To reverse one wheel, a pool cleaner shifts the outer bearing of a drive shaft 4.5 mm rearward. This part carries that bearing and follows a cam. Datum: the shaft's axis and the cam's middle plane, slide forward.

- Bearing: 20 mm outside, from 4.1 to 20.1 mm outboard; the last 2 mm are a 24 mm flange.
- Cam: 7 mm wide, radius 42 mm, axis 87.5 mm behind.
- Follower: an 8 mm roller on a 3 mm pin, 14 mm long.
- Two 10 mm springs, 12.5 mm each side of the plane, push rearward with 21 N each. They end 47.8 mm behind.
- Guides 12.7 mm above and below; walls 7.6 mm inboard and 20.5 mm outboard; stops 13.3 mm ahead and 17.3 mm behind.
- At the springs the room is 17.8 mm each side, 5.2 mm up and down, and ends 56.3 mm behind. The way there is 15.1 mm wide.
- The stalled shaft adds 80 N up or down and 29 N rearward.
- Flooded, ungreased; 20,000 a year.

It slides wet against plastic, so I choose acetal, moulded in one piece: a boss round the bearing, a fork past the cam and a wing for each spring.

The boss is 25.6 mm long and 25 mm high, which leaves 0.2 mm to each guide. Its corners are cut off, and the wall round the bearing stays about 2 mm. The fork's arms stand 8 mm apart, 0.5 mm clear of the cam on each side, and hold the roller's pin 41.5 mm behind the shaft. A thin web ties them together ahead of the roller.

Behind the roller each arm turns outward into a wing 3.5 mm thick and 10 mm high. A spring's 21 N acts 5.2 mm out from the arm, so the wing sees 109 N mm / 20 mm³, about 5 MPa.

The mould parts through shaft and wings. Slides from both sides form the bearing's seat, which is closest in its middle 6 mm, and another forms the pin holes. Even there the bearing has 0.14 mm of play, so the outboard wall keeps it in.

CAD program (OpenSCAD, mm):

```openscad
// Steering slide. Origin on the drive shaft, in the cam's middle plane. Its fork straddles the cam, and a spring presses on each wing.

$fn = 96;

DRAFT = 0.6;
PIN_3_TIGHT = 2.94;
TRAVEL_M = 1.25;
TURBINE_TEETH = 12;
IDLER_TEETH = 24;
DRIVE_TEETH = 32;
PINION_TEETH = 10;
RING_TEETH = 126;
DRIVE_Y = -TRAVEL_M * (RING_TEETH - PINION_TEETH) / 2;
IDLER_Y = DRIVE_Y + TRAVEL_M * (DRIVE_TEETH + 3 * IDLER_TEETH) / 2;
TURBINE_Y = IDLER_Y + TRAVEL_M * (IDLER_TEETH + TURBINE_TEETH) / 2;
BUSH_D = 20;
BUSH_LAND = 9;
BUSH_X = [-91.2, -56.2, 103.6];                     // faces of the flanges
CAM_R = 42;
CAM_X = 80;
CAM_W = 7;
FOLLOWER_D = 8;
FOLLOWER_Y = TURBINE_Y - CAM_R - FOLLOWER_D / 2;
SLIDE_X = CAM_X + CAM_W / 2;
SLIDE_BOSS = [12.8, 12.5];                          // half sizes of its boss in y and z
SLIDE_ARM = [7.3, 5];                               // half sizes of its arm in x and z
WING_T = 3.5;
SLIDE_SPRING = [10, 1];
SPRING_X = [SLIDE_X - 12.5, SLIDE_X + 12.5];
SPRING_Y = [-46.7, -24.7];
POCKET_X = [SPRING_X[0] - SLIDE_SPRING[0] / 2 - 0.3, SPRING_X[1] + SLIDE_SPRING[0] / 2 + 0.3];   // the springs' pocket

long = SLIDE_BOSS[0];
high = SLIDE_BOSS[1];
wide = SLIDE_ARM[0];
deep = SLIDE_ARM[1];
gap = CAM_W / 2 + 0.5;
roller = FOLLOWER_Y - DRIVE_Y;
wing = SPRING_Y[1] - DRIVE_Y;
span = POCKET_X[1] - SLIDE_X - 0.25;

half_boss = [[long, 0], [long - 0.05, 4.5], [4.8, high], [-4.8, high], [0.05 - long, 4.5]];
fork = [[gap, long - 1], [wide, long - 1], [wide, wing], [span, wing], [span, wing + WING_T], [gap, wing + WING_T]];

function rectangle(x0, x1, y0, y1) = [[x0, y0], [x1, y0], [x1, y1], [x0, y1]];

// The unit normal on the left of the line from a to b.
function left(a, b) = [a[1] - b[1], b[0] - a[0]] / norm(b - a);

// The same anticlockwise outline, moved inward.
function inset(points, by) =
    let (n = len(points))
    [for (k = [0 : n - 1])
        let (a = left(points[(k + n - 1) % n], points[k]),
             b = left(points[k], points[(k + 1) % n]))
        points[k] + (a + b) * by / (1 + a * b)];

// An extrusion to both sides of a parting plane, with draft each way.
module both_ways(points, half) {
    n = len(points);
    far = inset(points, half * tan(DRAFT));
    polyhedron(
        points = concat(
            [for (p = far) [p[0], p[1], -half]],
            [for (p = points) [p[0], p[1], 0]],
            [for (p = far) [p[0], p[1], half]]),
        faces = concat(
            [[for (k = [0 : n - 1]) k]],
            [[for (k = [0 : n - 1]) 3 * n - 1 - k]],
            [for (level = [0, n], k = [0 : n - 1])
                let (a = level + k, b = level + (k + 1) % n)
                [a, a + n, b + n, b]]));
}

module pair() {
    children();
    mirror([1, 0, 0]) children();
}

// Takes the left shaft's bearing, whose flange is trapped between the slide and the side wall.
module slide_seat() {
    r = BUSH_D / 2 + 0.07;
    land = BUSH_X[2] - BUSH_LAND - SLIDE_X;
    rotate([90, 0, 90])
        rotate_extrude()
            polygon([[0, -40], [r + 0.5, -40], [r, land - 3], [r, land + 3], [r + 0.3, 40], [0, 40]]);
}

module boss() {
    intersection() {
        rotate([90, 0, 90])
            linear_extrude(height = 40, center = true)
                polygon(concat(half_boss, -half_boss));
        both_ways(rectangle(-wide, BUSH_X[2] - 2 - SLIDE_X, -20, 20), high);
    }
}

difference() {
    union() {
        boss();
        pair() both_ways(fork, deep);
        both_ways(rectangle(-gap - 1, gap + 1, long - 1, roller - FOLLOWER_D / 2 - 0.5), 1.3);
    }
    slide_seat();
    translate([0, roller, 0])
        rotate([0, 90, 0])
            cylinder(d = PIN_3_TIGHT, h = 2 * (wide + 1), center = true);
}
```
